All electrics and valves of a bench-top robot sit in its base and must come out to the rear as one drawer. This part is that drawer.

x is from the middle, y from the robot's front, heights from the bench.

- Two runners with slots 2 high, at heights 8 to 10, their bottoms at x ±281. The runners' inner faces are at x ±271.
- The base's rear face is at y 720, with an opening 500 wide, up to height 78, to be closed. It has M4 threads at x ±266, heights 25 and 75, and at x ±90, height 84.5. The deck's underside is at 91.
- It carries 5 kg of units and one circuit board, all fixed with M3 from above.
- Some units run on mains, so the drawer needs an earth: a pressed-in M4 stud at x -215, y 500, for a lead to the frame.
- Reached from behind: a C14 inlet (cut-out 47.5 x 27.5), five M12 sockets, an air regulator, and a 60 mm fan that blows out.
- Cooling air must get in.
- 100 a year.

A drawer that is also the robot's rear wall needs only one sheet: 1.5 mm DC01, laser-cut, with two bends. The floor is 560 wide, and its edges slide in the runners' slots. At the rear it turns up to the deck and covers the opening. At the front a 7.5 mm lip turns down to stiffen the edge, cut back to 536 so that it passes between the runners.

Loose nuts under the floor would be awkward to hold when a unit is changed, so the units' holes take pressed-in M3 nuts. Twelve slots near the front let air in, and it crosses the units to the fan's slots in the wall. Those wall openings are brushed by hand, as fingers meet them.

The weak point is sag. As a plain strip between the runners, with 5 kg of units and as much of its own weight, the floor drops about 5 mm. That leaves about 1.5 mm under the nuts, and the front lip starts only 2 mm above the bench. The wall and the units' cases help, but it must be tested.

CAD program (build123d, mm):

```python
"""Electrical tray. A drawer that pulls out to the rear, with inlet, fan, sockets and air regulator on its wall. z is from the top of its floor, 9.5 above the bench."""

from build123d import *

UP = (0, 0, 1)
DOWN = (0, 0, -1)
RIGHT = (1, 0, 0)
BACK = (0, 1, 0)
FRONT = (0, -1, 0)
BOTH = (-1, 1)
CLEAR = {3: 3.4, 4: 4.5, 5: 5.5}
CLINCH = {3: (4.2, 6.3, 1.5), 4: (5.4, 7.9, 2)}  # hole, diameter and height of a clinch nut
EDGE_BREAK = 0.25  # chamfer brushed by hand on the inlet's cut-out and the fan's slots
PRESS = 0.012
DEPTH = 720
COVER = 1.5
FOOT_H = 10
DECK_Z = 95
DECK_T = 4
UNDER_DECK = DECK_Z - DECK_T
TRAY_W, TRAY_LIP_W, TRAY_LIP, TRAY_Z = 560, 536, 7.5, FOOT_H - 0.5
TRAY_SCREWS = [(s * x, z) for s in BOTH for x, z in ((266, 25), (266, 75), (90, 84.5))]
PANEL_Y, PANEL_Z, INLET_X, FAN_X, REGULATOR_X, SOCKETS_X = DEPTH + COVER, 46, 200, 90, -190, (10, -25, -60, -95, -130)  # on the tray's rear wall
INLET_CUT, INLET_PITCH, FAN_PITCH, REGULATOR_PITCH = (47.5, 27.5), 40, 50, 48
PANEL_SCREWS = [p for s in BOTH for p in ((INLET_X, s * INLET_PITCH / 2), (REGULATOR_X + s * REGULATOR_PITCH / 2, 0))]
TRAY_STUD = (-215, 500)
DRIVE, DRIVES_AT = (150, 130, 42), [(-165, 585), (0, 585), (165, 585)]
UNITS = {
    "Stepper driver": ((-170, 450), (96, 56, 28)),
    "Power supply": ((0, 435), (159, 97, 30)),
    "Mains filter": ((190, 465), (70, 45, 30)),
    "Motion controller": ((-5, 305), (170, 90, 34)),
    "Vision controller": ((-170, 200), (110, 60, 30)),
    "Safety relay": ((175, 215), (120, 80, 28)),
    "Dump valve": ((210, 105), (50, 30, 36)),
    "Valve block": ((90, 105), (150, 50, 36)),
    "Clamp regulator": ((-20, 105), (40, 30, 36)),
    "Syringe regulator": ((-20, 205), (70, 30, 36)),
    "Suck-back regulator": ((65, 205), (60, 30, 36)),
}
CONTACTOR, CONTACTORS_AT = (58, 45, 40), [(205, 385), (125, 320)]
EAR = 6
BOARD_AT = (-170, 300)
BOARD_HOLES = [(x, s * y) for s in BOTH for x, y in ((-64, 39), (0, 25), (64, 39))]


def at(origin, way=UP, x=None):
    """A place whose z points along way."""
    return Location(Plane(origin, x_dir=x or (BACK if way[0] else RIGHT), z_dir=way))


def slab(xs, ys, zs, mode=Mode.ADD):
    with Locations((sum(xs) / 2, sum(ys) / 2, sum(zs) / 2)):
        Box(*(abs(b - a) for a, b in (xs, ys, zs)), mode=mode)


def boss(points, way, d, length, mode=Mode.ADD):
    with Locations(*[at(p, way) for p in points]):
        Cylinder(d / 2, length, align=(Align.CENTER, Align.CENTER, Align.MIN), mode=mode)


def drill(points, way, d, depth):
    boss(points, way, d, depth, Mode.SUBTRACT)


def outline(plane, *corners):
    """A face through corners (u, v) or (u, v, radius)."""
    if sum(a[0] * b[1] - b[0] * a[1] for a, b in zip(corners, corners[1:] + corners[:1])) < 0:
        corners = corners[::-1]
    with BuildSketch(plane) as sketch:
        Polygon(*[c[:2] for c in corners], align=None)
        for u, v, *radius in corners:
            if radius:
                fillet(sketch.vertices().sort_by_distance((u, v, 0))[0], radius[0])
    return sketch.sketch


def square(along, across):
    return [(s * along / 2, t * across / 2) for s in BOTH for t in BOTH]


def ears(middle, size):
    return [(middle[0], middle[1] + s * (size[1] / 2 + EAR)) for s in BOTH]


UNIT_SCREWS = [p for middle, size in [*UNITS.values(), *((m, DRIVE) for m in DRIVES_AT), *((m, CONTACTOR) for m in CONTACTORS_AT)] for p in ears(middle, size)]
BOARD_SCREWS = [(BOARD_AT[0] + x, BOARD_AT[1] + y) for x, y in BOARD_HOLES]
brushed = True

t, top, middle = COVER, UNDER_DECK - TRAY_Z, PANEL_Z - TRAY_Z
with BuildPart() as tray:
    extrude(outline(Plane.YZ, (DEPTH, top), (DEPTH, 0, t), (1, 0, 2 * t), (1, -TRAY_LIP), (1 + t, -TRAY_LIP), (1 + t, -t, t), (PANEL_Y, -t, 2 * t), (PANEL_Y, top)), TRAY_W / 2, both=True)
    for s in BOTH:
        slab((s * TRAY_LIP_W / 2, s * TRAY_W), (0, 16), (-TRAY_LIP, 0), Mode.SUBTRACT)  # the lip passes between the runners
    with BuildSketch():
        with Locations((-130, 110)):
            with GridLocations(14, 0, 12, 1):
                SlotOverall(80, 5, rotation=90)  # air inlet
    extrude(amount=-t, mode=Mode.SUBTRACT)
    drill([(x, y, 0) for x, y in UNIT_SCREWS + BOARD_SCREWS], DOWN, CLINCH[3][0], t)
    drill([(*TRAY_STUD, 0)], DOWN, 4 - PRESS, t)
    with BuildSketch(Plane.XZ.offset(-PANEL_Y)):
        with Locations((INLET_X, middle)):
            RectangleRounded(*INLET_CUT, 2)  # IEC 60320 C14 inlet with switch and fuse
        for z, long in ((-20, 30), (-10, 48), (0, 54), (10, 48), (20, 30)):
            with Locations((FAN_X, middle + z)):
                SlotOverall(long, 6)
    extrude(amount=t, mode=Mode.SUBTRACT)
    if brushed:
        chamfer(tray.faces().sort_by(Axis.Y)[-1].inner_wires().edges(), EDGE_BREAK)
    drill([(x, PANEL_Y, middle) for x in (*SOCKETS_X, REGULATOR_X)], FRONT, 12.3, t)
    drill([(FAN_X + x, PANEL_Y, middle + z) for x, z in square(FAN_PITCH, FAN_PITCH)], FRONT, CLEAR[4], t)
    drill([(x, PANEL_Y, middle + z) for x, z in PANEL_SCREWS], FRONT, CLINCH[3][0], t)
    drill([(x, PANEL_Y, z - TRAY_Z) for x, z in TRAY_SCREWS], FRONT, 5.5, t)

result = tray.part
```
